**Background:** a stirrer's speed control counts interruptions of a light beam by a wheel on the motor shaft. The shaft runs at 100 to 1,600 rpm for days.

**Requirements** (mm, from the shaft's axis and the hub's shoulder)
- Give 20 pulses a second at 100 rpm.
- Sit on a mild steel hub: shoulder 14 in diameter, then a soft spigot 8 in diameter and 3.4 long, bored 5.5. It must never slip on the hub.
- Run in a fork-shaped light barrier. Its gap reaches from 0.85 behind the shoulder to 2.35 in front of it, and is closed beyond radius 16.5. The beam crosses at about radius 11.
- Stay within radius 16, because fixed bosses stand just outside.
- Work in the warm air drawn past the motor.
- Supply 10,000 a year.

Twenty pulses a second at 100 rpm means 20 × 60 / 100 = 12 slots. They are 2.4 mm wide and run from radius 9.3 to 12.7 mm, so the beam at 11 mm crosses near their middle. The teeth between them are at least 3 mm wide.

The wheel is stamped from 1.5 mm DC01, which is opaque and leaves 0.85 mm of air on each side in the fork. Its 30 mm diameter keeps a rim of 2.3 mm outside the slots, enough for the die to cut cleanly, and clears the back of the fork by 1.5 mm.

The centre hole is a hexagon 8.1 mm across flats, with rounded corners. The 8 mm spigot drops in and is then staked: its soft metal spreads into the corners and rolls over the face. A round hole would hold by friction alone; the hexagon locks the wheel against turning without a screw or key.

The model, in CadQuery:

```python
"""Slotted wheel."""

import math

import cadquery as cq

KEY_AF, KEY_R = 8.1, 0.6  # the hexagon that a staked spigot fills
WHEEL_D = 30
WHEEL_SLOTS = 12
WHEEL_SLOT = (2.4, 10.5, 11.5)
CARRIER_T = 1.5


def hexagon(across, radius, height):
    corner = across / 2 / math.cos(math.radians(30))
    points = [
        (corner * math.cos(math.radians(a)), corner * math.sin(math.radians(a)))
        for a in range(0, 360, 60)
    ]
    return (
        cq.Workplane("XY")
        .polyline(points)
        .close()
        .extrude(height)
        .edges("|Z")
        .fillet(radius)
    )


width, inner, outer = WHEEL_SLOT
wheel = (
    cq.Workplane("XY")
    .circle(WHEEL_D / 2)
    .polarArray((inner + outer) / 2, 0, 360, WHEEL_SLOTS)
    .slot2D(outer - inner + width, width)
    .extrude(CARRIER_T)
    .cut(hexagon(KEY_AF, KEY_R, CARRIER_T))
)

result = wheel
```
